Two flat tubes of a drone's landing gear meet in a mitre, one level and one running down and outward, with 116° between them. Each has a clear inside of 42.6 x 17.6 mm. Design the fitting inside that joins them.

Measure from the point where the centre lines cross. On the level tube, two M4 bolts arrive from above, 29 mm from the datum and 11 mm either side of the middle. On the sloping tube, two M4 screws arrive through the wall on the inside of the bend, at the same distances.

A hard landing opens the corner with 131 N m. It must come apart with hand tools, and mass counts, since it flies. Yearly need: 240.

The fitting has to carry the full corner moment from one tube to the other and hold threads for four screws. I mill it in one piece from 6061, with two tenons of 42.4 x 17.4 mm that slide into the tubes with 0.1 mm a side. Each is 36 mm long, which leaves 5 mm beyond the screws' threads.

A solid elbow would be heavier than the load asks. A 12 mm hole crosses the knee, a 13 mm hole crosses each tenon 18.5 mm from the datum, and a 12 mm hole runs into each tenon's end between the screws. The thinnest outer wall is 2.2 mm, beside the 13 mm holes. The section there has a modulus of 1,247 mm³, so 131 N m gives 105 MPa before the holes' stress concentration.

The inner corner is cut to a 6.5 mm radius, because a sharp one would start a crack. The profile and cross holes are milled from one side. The end holes and the M4 threads, 11 mm deep, are made in a jig.

The model, in OpenSCAD:

```openscad
// Leg elbow. The origin is where the tubes' centre lines cross; y runs up, z across the tubes' width, and the level tube lies toward -x.

$fn = 96;
eps = 0.01;

PITCH = 0.7;  // M4
LEAN = 26;
LEG_W = 45;
LEG_T = 20;
LEG_WALL = 1.2;
PLUG_PLAY = 0.2;
TENON = 36;
TENON_SCREW = 29;
LEG_SCREW_Y = 11;
PLUG_THREAD = 11;

MITRE = (90 - LEAN) / 2;
DOWN_LEG = [sin(LEAN), -cos(LEAN)];
OUT_OF_LEG = [cos(LEAN), sin(LEAN)];
PLUG_W = LEG_W - 2 * LEG_WALL - PLUG_PLAY;
PLUG_HALF = (LEG_T - 2 * LEG_WALL - PLUG_PLAY) / 2;
TENON_HOLE_AT = 18.5;
TENON_HOLE_D = 13;
ELBOW_CORE_D = 12;
ELBOW_RELIEF = polar(PLUG_HALF / cos(MITRE) + 6, -90 - MITRE);
ELBOW_RELIEF_D = 13;

function polar(r, a) = [r * cos(a), r * sin(a)];

// A hole through the elbow's whole width.
module hole(d, at = [0, 0]) {
    translate(at) cylinder(d = d, h = PLUG_W + 2 * eps, center = true);
}

// Blind threads from z = 0 up, with the core hole two pitches deeper.
module tapped(d, depth) {
    translate([0, 0, -eps]) {
        cylinder(d = d, h = depth + eps);
        cylinder(d = d - PITCH, h = depth + 2 * PITCH + eps);
    }
}

module elbow_outline() {
    knee = PLUG_HALF * tan(MITRE);
    polygon([
        [-TENON, PLUG_HALF],
        [-TENON, -PLUG_HALF],
        [-knee, -PLUG_HALF],
        DOWN_LEG * TENON - OUT_OF_LEG * PLUG_HALF,
        DOWN_LEG * TENON + OUT_OF_LEG * PLUG_HALF,
        [knee, PLUG_HALF]
    ]);
}

// The holes of one tenon that runs along +x, with its screws entering from -y.
module tenon_holes() {
    hole(TENON_HOLE_D, [TENON_HOLE_AT, 0]);
    // hollow between the screws
    translate([TENON_HOLE_AT, 0, 0])
        rotate([0, 90, 0])
            cylinder(d = ELBOW_CORE_D, h = TENON - TENON_HOLE_AT + eps);
    for (z = [-LEG_SCREW_Y, LEG_SCREW_Y])
        translate([TENON_SCREW, -PLUG_HALF, z])
            rotate([-90, 0, 0])
                tapped(4, PLUG_THREAD);
}

module elbow() {
    difference() {
        linear_extrude(height = PLUG_W, center = true)
            offset(r = 1.5) offset(delta = -1.5) elbow_outline();
        hole(ELBOW_RELIEF_D, ELBOW_RELIEF);
        hole(ELBOW_CORE_D);
        for (a = [180, LEAN - 90])
            rotate([0, 0, a]) tenon_holes();
    }
}

elbow();
```
